The lower side rails of a wheeled hospital frame end over their castors, and each open end needs a piece that closes the tube and braces the castor's mounting pad. Take the tube's axis at its cut end as datum. The tube is 304 stainless, 35 x 1.5. The pad, also 304, is 66 wide and 7.94 thick; its end is flush with the tube's, and its top touches the tube along a line 17.5 below the axis. When the loaded frame is swung round, the castor can push sideways with 210 N at the floor, 160 below the axis. Floors are mopped daily. We need 400 a year.

The pad touches the round tube along one line only, so a sideways push tries to roll it about that line. A plastic plug would close the tube but not resist this. I use a flat plate across both ends, laser-cut from 3.04 mm 304 so that it welds to its neighbours, and painted with the frame.

Its upper part is a 35 mm disc, flush with the tube. Its lower part is 66 wide and reaches the pad's underside, 25.4 below the axis. If that part stopped at the pad's top, it would meet the disc at a point. So its shoulders rise to 6 below the axis, where the neck is 33 wide. There the push makes 210 N x 154 mm = 32 N m. Even if the plate takes all of it, the stress is 32,000 / (3.04 x 33² / 6) = 58 MPa, well under the steel's yield. The outer corners are rounded by 2 and 3.

The part in CadQuery (millimetres):

```python
"""Rail end."""

import cadquery as cq

T30 = 3.04
T79 = 7.94
PAD_W = 66
TUBE_D = 35

low = -TUBE_D / 2 - T79
pad = (
    cq.Workplane("XY")
    .center(0, (low - 6) / 2)
    .rect(PAD_W, -6 - low)
    .extrude(T30)
    .edges("|Z and <Y")
    .fillet(2)
    .edges("|Z and >Y")
    .fillet(3)
)
boss = cq.Workplane("XY").circle(TUBE_D / 2).extrude(T30)

result = pad.union(boss)
```
